Six arm clamps of a large drone are sandwiched between two plates. This is the upper one, under the canopy. Measure from its centre; arms point to 0°, 60° and so on.
- Each clamp is held by four M5 through-bolts, 140 and 184 out along the arm's line and 26 to each side of it.
- At full thrust each arm pushes inward on the plate with 3.6 kN.
- A circuit board below, reaching 91 from the centre with its plugs, must come out upward without loosening the arms.
- An electronics deck closes that way out. It is held from above by six M3 screws at radius 140, midway between the arms.
- A 5 mm hexagon key must reach leg screws below at (±120, ±85) and (±120, ±131).
- The canopy's inside is 187 from the centre to its sides, which lie midway between the arms.
- 120 a year.

The board decides the shape: it needs a way out, so the plate becomes a ring. The hatch is a hexagon 224 across flats, which leaves 21 mm round the plugs for fingers. Its flats face the arms and stay 25 mm from the nearest clamp holes.

Six inward pushes of 3.6 kN at 60° put the same force round the ring. Its weakest section lies beside a hatch corner, through one of the key holes. It is 61 less 8 wide and 3 thick, about 158 mm², and sees 23 MPa, so 6061 is ample even with some bending on top.

Outside it measures 183 to the sides, 4 clear of the canopy. The tips are cut off at 194, just beyond the clamp bolts.

It is laser-cut flat. The deck's six M3 threads are tapped in the plate itself, so no loose nuts lie above the board. Eight 8 mm holes let the key through.

CAD program (CadQuery, mm):

```python
"""Top plate."""

import math
import cadquery as cq

ARMS = 6
PLATE_T = 3
CLEAR = {3: 3.4, 4: 4.5, 5: 5.5, 6: 6.6}  # clearance holes
PLATE_FLAT, PLATE_TIP = 183, 194  # the top plate: centre to a side, and to a corner
HATCH_FLAT, HATCH_CORNER, KEY_HOLE = 112, 20, 8  # in the top plate: the distribution board lifts out, and a key reaches the legs' screws
DECK_SCREW_R = 140
CLAMP_R = 162
CLAMP_BOLTS = [(x, y) for x in (-22, 22) for y in (-26, 26)]
STRUT_X = 120
STRUT_Y = 108
FOOT_SCREW = 23


def sin(degrees):
    return math.sin(math.radians(degrees))


def cos(degrees):
    return math.cos(math.radians(degrees))


def turned_by(angle, points, shift=0):
    """Points moved along x by shift, then turned about z."""
    return [((x + shift) * cos(angle) - y * sin(angle), (x + shift) * sin(angle) + y * cos(angle)) for x, y in points]


ARM_ANGLES = [360 / ARMS * k for k in range(ARMS)]
STRUTS = [(sx, sy) for sy in (-1, 1) for sx in (-1, 1)]
FRAME_BOLTS = [p for a in ARM_ANGLES for p in turned_by(a, CLAMP_BOLTS, CLAMP_R)]
LEG_SCREWS = [(sx * STRUT_X, sy * STRUT_Y + y) for sx, sy in STRUTS for y in (-FOOT_SCREW, FOOT_SCREW)]
DECK_SCREWS = [p for a in ARM_ANGLES for p in turned_by(a + 180 / ARMS, [(DECK_SCREW_R, 0)])]


def prism(flat, rotation=0):
    """A regular prism as thick as the plate, sized from its centre to a side."""
    return (
        cq.Workplane("XY")
        .transformed(rotate=(0, 0, rotation))
        .polygon(ARMS, 2 * flat / cos(180 / ARMS))
        .extrude(PLATE_T)
    )


def hatch(flat, corner):
    return prism(flat, 180 / ARMS).edges("|Z").fillet(corner)


def make_top_plate():
    plate = (
        prism(PLATE_FLAT)
        .intersect(prism(PLATE_TIP, 180 / ARMS))
        .edges("|Z")
        .fillet(10)
        .cut(hatch(HATCH_FLAT, HATCH_CORNER))
    )
    for places, d in [(FRAME_BOLTS, CLEAR[5]), (LEG_SCREWS, KEY_HOLE), (DECK_SCREWS, 3)]:
        plate = plate.cut(cq.Workplane("XY").pushPoints(places).circle(d / 2).extrude(PLATE_T))
    return plate


result = make_top_plate()
```
